- One of five gears that let a lock's slide pass only when all stand at the right angle. 250,000 a year.
- Runs free on a 3 mm shaft. Positions along the shaft are from the slide's toe tip at rest, toward the gear.
- Toe: 1.5 mm thick, between 3.1 and 4.6 mm from the shaft's axis. It is 2.0 mm wide at the tip, where its corners are rounded to 0.2 mm, and 2.5 mm wide 2.2 mm further back. It travels 2.6 mm. In the right position it must pass; with the gear one tooth off, it must be stopped within the first millimetre, against 160 N.
- Idler: pitched for 18 teeth, three of them left out where they would never meet this gear; module 0.5, centres 9 mm, teeth from 3.1 to 6.1. Ratio 1 to 1. Wherever it rests, it holds the gear with a gap between two teeth in line with the toe.
- To change the code, the gear is shifted 2.4 mm toward the toe. It must then be out of mesh, held by the toe, and find its teeth again on the way back.

Eighteen teeth on 9 mm centres make this a twin of the idler's toothing, 2 mm wide. Behind the teeth sits a smooth disc, 5.1 mm in radius and 2 mm thick, with its face 0.6 mm from the toe.

One pocket, 2.7 mm wide and in line with a gap between two teeth, leaves the toe's wide end 0.1 mm a side, so it centres the gear. One tooth off, the pocket has turned 20 degrees and the toe lands on about 1.2 mm² of solid face. At 160 N that is some 130 MPa, which zinc bears. The pocket's floor lies at a radius of 2.7 mm, inside the toe's path.

The teeth overlap the idler's by 1.5 mm, so a shift of 2.4 mm frees them. Their first 0.5 mm is drawn to a point, to find the gaps on return.

All of it forms in one zinc die casting, parted between teeth and disc. The cored bore is drilled to 3.1 mm.

The model, in FreeCAD:

```python
"""Code gear.

z = 0 is at the pointed ends of the teeth, 4.6 mm from the toe's tip at rest, and z runs toward the toe.
The pocket faces -x.
"""

from math import acos, cos, degrees, pi, radians, sin, tan
import FreeCAD as App
import Part
from FreeCAD import Vector

MODULE, TEETH, BACKLASH, FACE = 0.5, 18, 0.1, 2
STEP = 360 / TEETH
CENTRES = MODULE * TEETH
TIP_R, ROOT_R = CENTRES / 2 + MODULE, CENTRES / 2 - 1.25 * MODULE
BORE_D = 3.1
DISC_R = 5.1
DISC_T = 2
POCKET_W = 2.7
POCKET_R = 2.7
LEAD_IN = 0.5


def polar(r, angle, z):
    return Vector(r * cos(radians(angle)), r * sin(radians(angle)), z)


def flank(r):
    """Half the angle of a 20 degree involute tooth at radius r."""
    pressure = radians(20)
    roll = acos(min(1, CENTRES / 2 * cos(pressure) / r))
    return degrees((pi * MODULE - BACKLASH) / 2 / CENTRES + tan(pressure) - pressure - tan(roll) + roll)


FLANK = [(r, flank(r)) for r in (ROOT_R, CENTRES / 2 * cos(radians(20)), CENTRES / 2 + MODULE / 4, TIP_R)]


def gear(z, slim=1):
    """A gear's outline at height z; slim thins its teeth."""
    start = polar(ROOT_R, slim * FLANK[0][1] - STEP / 2, z)
    outline = []
    for n in range(TEETH):
        angle = STEP / 2 + n * STEP
        (root, base, middle, tip), (root2, base2, middle2, tip2) = [
            [polar(r, angle + side * slim * half, z) for r, half in FLANK] for side in (-1, 1)
        ]
        outline += [
            Part.Arc(start, polar(ROOT_R, n * STEP, z), root),
            Part.LineSegment(root, base),
            Part.Arc(base, middle, tip),
            Part.Arc(tip, polar(TIP_R, angle, z), tip2),
            Part.Arc(tip2, middle2, base2),
            Part.LineSegment(base2, root2),
        ]
        start = root2
    return Part.Wire([curve.toShape() for curve in outline])


# pointed ends find the idler's teeth after a code change
points = Part.makeLoft([gear(0, slim=0.2), gear(LEAD_IN)], True, True)
teeth = Part.Face(gear(LEAD_IN)).extrude(Vector(0, 0, FACE - LEAD_IN))

pocket = Part.makeBox(
    2 * (DISC_R - POCKET_R), POCKET_W, DISC_T, Vector(POCKET_R - 2 * DISC_R, -POCKET_W / 2, FACE)
)
pocket = pocket.makeFillet(0.2, [edge for edge in pocket.Edges if edge.BoundBox.ZLength > DISC_T / 2])
disc = Part.makeCylinder(DISC_R, DISC_T, Vector(0, 0, FACE)).cut(pocket)

bore = Part.makeCylinder(BORE_D / 2, FACE + DISC_T)

result = points.fuse(teeth).fuse(disc).cut(bore)
Part.show(result)
```
